We need a dust seal between a robot's base and the connector box behind it, 300 a year. Take y from the middle plane and z from the floor, in mm.

Both faces are flat and stand 1 mm apart, held there by four steel rings, Ø7 outside, round M4 screws at y=±44, z=22 and 142. The box is 112 wide and runs from z=2 to z=161, with corners bevelled by 6.5 at the bottom and 13 at the top; its wall is 4.5 thick. The base's side walls are 6 thick, flush with the box outside. Its end is also solid up to z=12, from z=157 up to 163, under the four rings, and in the upper corners, beyond y=±41.5, from z=135 up.

Cables pass through. Keep clear a passage 70 wide from z=14 to 152, and 95 wide from z=31 to 133. The seal must not show outside or set the gap itself. Dry hall; the box comes off only for major service.

Closed-cell foam, laser-cut from sheet, seals two painted castings with little screw force. The sheet is 1.5 mm thick and the rings close the gap to 1 mm, so it is squeezed by a third however hard the screws are tightened.

Four Ø7 holes let the rings stand metal to metal. The outline stays 0.5 mm inside the box, so no foam shows.

The opening is two overlapping rectangles: 98 mm wide between the screws, and 72 mm wide from z=12 to 154. The foam therefore widens into the corners and surrounds the screw rings. Along the sides the strip is 6.5 mm wide, of which 4 mm lies between both walls. Along the top, where the base's wall starts at z=157 and the foam ends at 160.5, it is 3.5 mm.

The model, in build123d:

```python
"""Box gasket, lying flat: x is the brief's y, y is its height z, and the thickness runs up from z = 0."""

import math
from build123d import *

GASKET_FREE = 1.5
GASKET_STOP = (4.3, 7)
SILL_T = 12
NECK_HALF = 56
NECK_TOP = 163
BOX_Z = (2, 161)
BOX_BEVEL = (6.5, 13)
BOX_SCREWS = [(y, z) for z in (22, 142) for y in (-44, 44)]
Z = Vector(0, 0, 1)


def polygon(points):
    return Face(Wire.make_polygon(points))


def wrap(circles, inset=0):
    """The outline that runs anticlockwise round circles (x, y, r) on their tangents; a negative r is a hollow."""
    circles = [(Vector(x, y), r - inset) for x, y, r in circles]
    normals, edges = [], []
    for (a, ra), (b, rb) in zip(circles, circles[1:] + circles[:1]):
        heading = math.atan2((b - a).Y, (b - a).X) + math.asin((ra - rb) / (b - a).length)
        normals.append(Vector(math.sin(heading), -math.cos(heading)))
    for k, (centre, r) in enumerate(circles):
        before, after, (following, r_next) = normals[k - 1], normals[k], circles[(k + 1) % len(circles)]
        edges.append(Edge.make_tangent_arc(centre + before * r, Z.cross(before), centre + after * r))
        edges.append(Edge.make_line(centre + after * r, following + after * r_next))
    return Face(Wire(edges))


def oblong(x0, y0, x1, y1, r):
    return wrap([(x0 + r, y0 + r, r), (x1 - r, y0 + r, r), (x1 - r, y1 - r, r), (x0 + r, y1 - r, r)])


def box_section(inset=0, r=3):
    """Outline of the rear box in y and z."""
    (low, high), half, (under, over) = BOX_Z, NECK_HALF - inset, [b - 0.6 * inset for b in BOX_BEVEL]
    right = [(half - under, low + inset), (half, low + inset + under), (half, high - inset - over), (half - over, high - inset)]
    outline = polygon(right + [(-y, z) for y, z in right[::-1]])
    return outline.fillet_2d(r, outline.vertices())


with BuildPart() as gasket:
    with BuildSketch():
        add(box_section(0.5))
        add(oblong(-NECK_HALF + 7, BOX_SCREWS[0][1] + 7, NECK_HALF - 7, BOX_SCREWS[-1][1] - 7, 3), mode=Mode.SUBTRACT)
        add(oblong(-36, SILL_T, 36, NECK_TOP - 9, 3), mode=Mode.SUBTRACT)
        with Locations(*BOX_SCREWS):
            Circle(GASKET_STOP[1] / 2, mode=Mode.SUBTRACT)
    extrude(amount=GASKET_FREE)

result = gasket.part
```
